This is the moving vane of a suction pool cleaner. It rocks in a V-shaped chamber and shuts two water windows in turn, about six cycles a second.

Take the chamber's apex groove as datum: radius 2.5 mm, and the part pivots in it. The two flat seats run from the groove, 35 degrees apart. The side walls are 35.8 mm apart at the groove and 37.6 mm at the open end. Each window is about 29 mm wide and 60 mm long, centred a little over 50 mm from the groove's axis, with a narrow shoulder along each side to land on. Two retaining rails end 88.5 mm from the axis, 16.5 mm either side of the middle.

The closing pressure is 12 kPa. Debris of 15 mm must get past at the open end. The water is chlorinated or salt. We need 20,000 a year.

On a shut window 12 kPa gives 21 N, or 1.1 N m about the groove, and the part lands twice a cycle. That calls for a tough, soft material, so it is moulded in TPU.

The wedge takes 23 of the 35 degrees and leaves 12 of swing. With its curved end at 87.5 mm, the open gap is 2 × 87.5 × sin 6° = 18 mm, which clears 15 mm debris. The same radius leaves 1 mm to the rails.

It is 35 mm wide, which leaves about 0.4 mm a side at the groove and more toward the open end. Two 3.5 mm cheeks land on the shoulders. Between them the faces are sunk 1.6 to 2.2 mm, so they stay clear of the seats.

A solid wedge would end in a lump of 35 × 40 mm and would sink as it cooled. Pockets from both sides leave a 6 mm middle wall, and six dimples, 6 mm deep, core the curved end.

The model, in CadQuery:

```python
"""Hammer. A wedge with two cheeks, a wavy web and six dimples in its curved end"""

import math
import cadquery as cq

DRAFT = 1
HAMMER_L = 90
HAMMER_W = 35
HAMMER_TIP_R = 2.5
HAMMER_ANGLE = 23
HAMMER_R = HAMMER_L - HAMMER_TIP_R
CHEEK, WEB_SUNK, DIMPLE_D, DIMPLE_DEPTH = 3.5, 2.2, 9.5, 6
HAMMER_POCKET = [(-25, 1.2), (-79.5, 10.3)]


def polar(radius, angle):
    return radius * math.cos(math.radians(angle)), radius * math.sin(math.radians(angle))


def hammer_outline(inset):
    """The wedge about its tip, pointing to +X."""
    half = HAMMER_ANGLE / 2
    r = HAMMER_TIP_R - inset
    nose = polar(r, 90 - half)
    run = math.sqrt(HAMMER_R ** 2 - r ** 2)
    corner = (nose[0] - run * math.cos(math.radians(half)), nose[1] + run * math.sin(math.radians(half)))
    return (
        cq.Workplane("XZ")
        .moveTo(*nose)
        .lineTo(*corner)
        .threePointArc((-HAMMER_R, 0), (corner[0], -corner[1]))
        .lineTo(nose[0], -nose[1])
        .threePointArc((r, 0), nose)
        .close()
    )


hammer = hammer_outline(0.05).extrude(HAMMER_W / 2, both=True)

run, rise = polar(1, HAMMER_ANGLE / 2)
waves = [(11 + 66 * k / 6, HAMMER_TIP_R - WEB_SUNK + 0.6 * (k % 2)) for k in range(7)]
for side in (1, -1):
    web = (
        cq.Workplane(cq.Plane(origin=(0, 0, 0), xDir=(-run, 0, side * rise), normal=(0, side, 0)))
        .moveTo(*waves[0])
        .spline(waves[1:], includeCurrent=True)
        .lineTo(81, HAMMER_TIP_R + 1)
        .lineTo(7, HAMMER_TIP_R + 1)
        .close()
        .extrude(HAMMER_W / 2 - CHEEK, both=True)
    )
    hammer = hammer.cut(web)

corners = [(x, -z) for x, z in reversed(HAMMER_POCKET)] + HAMMER_POCKET
coring = cq.Sketch().polygon(corners + corners[:1]).vertices().fillet(0.9)
pocket = (
    cq.Workplane("XZ", origin=(0, HAMMER_W / 2, 0))
    .placeSketch(coring)
    .extrude(HAMMER_W / 2 - 3, taper=DRAFT)
)
hammer = hammer.cut(pocket).cut(pocket.mirror("XZ"))

dimples = (
    cq.Workplane("YZ", origin=(-HAMMER_R, 0, 0))
    .rarray(13, 11.5, 2, 3)
    .circle(DIMPLE_D / 2)
    .extrude(DIMPLE_DEPTH, taper=5)
)
hammer = hammer.cut(dimples)

result = hammer
```
